- Gives a drone's rotomoulded HDPE liquid tank a precise threaded mouth.
- Datum: the mouth's lip, z = 0. The tank's neck ends at z = -23 in a flat ring, 76 mm outside, with a 70 mm hole.
- Filler cap: M80 x 3 thread, engaged from z = -3 to -16. Its sponge seal presses on the lip between 71 and 81 mm diameter.
- A strainer basket 65.4 mm across drops in and hangs on the lip.
- Hand torque up to 5 N m; the tank is vented.
- Pesticides and liquid fertiliser; no leak at the joint.
- 300 a year.

A rotomoulded neck is too uneven for a good thread, so the thread gets its own piece. I turn it from HDPE, the tank's own material, which lets it be spin-welded on without glue or a seal.

A 69.8 mm spigot, 2.5 mm long, centres it in the neck's hole. The weld is the flat ring from 70 to 76 mm: 688 mm². At 5 N m it sees only about 0.2 MPa.

The M80 x 3 thread runs 18 mm down, past the cap's skirt. Below it the collar narrows to 76 mm, which gives the threading tool its run-out and matches the neck's flat. The bore is 66 mm, so the basket drops in freely. A 1.5 mm chamfer at the lip starts the cap.

The part in FreeCAD (millimetres):

```python
"""Neck collar. Spin-welded onto the tank's neck; z from its lip"""

import FreeCAD as App
import Part
from FreeCAD import Vector

NECK_D = 80
NECK_THREAD = 18
COLLAR_H, COLLAR_ROOT_D, NECK_HOLE, SPIGOT_H, SPIGOT_PLAY = 23, 76, 70, 2.5, 0.2
MOUTH_D = 66


def turned(*profile):
    """A solid of revolution about z from its corners (radius, z)."""
    points = [Vector(r, 0, z) for r, z in profile]
    face = Part.Face(Part.makePolygon(points + points[:1]))
    return face.revolve(Vector(0, 0, 0), Vector(0, 0, 1), 360)


def collar_profile():
    r, root, spigot = NECK_D / 2, COLLAR_ROOT_D / 2, (NECK_HOLE - SPIGOT_PLAY) / 2
    return [(r - 1.5, 0), (r, -1.5), (r, -NECK_THREAD), (root, -NECK_THREAD), (root, -COLLAR_H), (spigot, -COLLAR_H), (spigot, -COLLAR_H - SPIGOT_H)]


collar = turned((MOUTH_D / 2, -COLLAR_H - SPIGOT_H), (MOUTH_D / 2, 0), *collar_profile())

result = collar
Part.show(result)
```
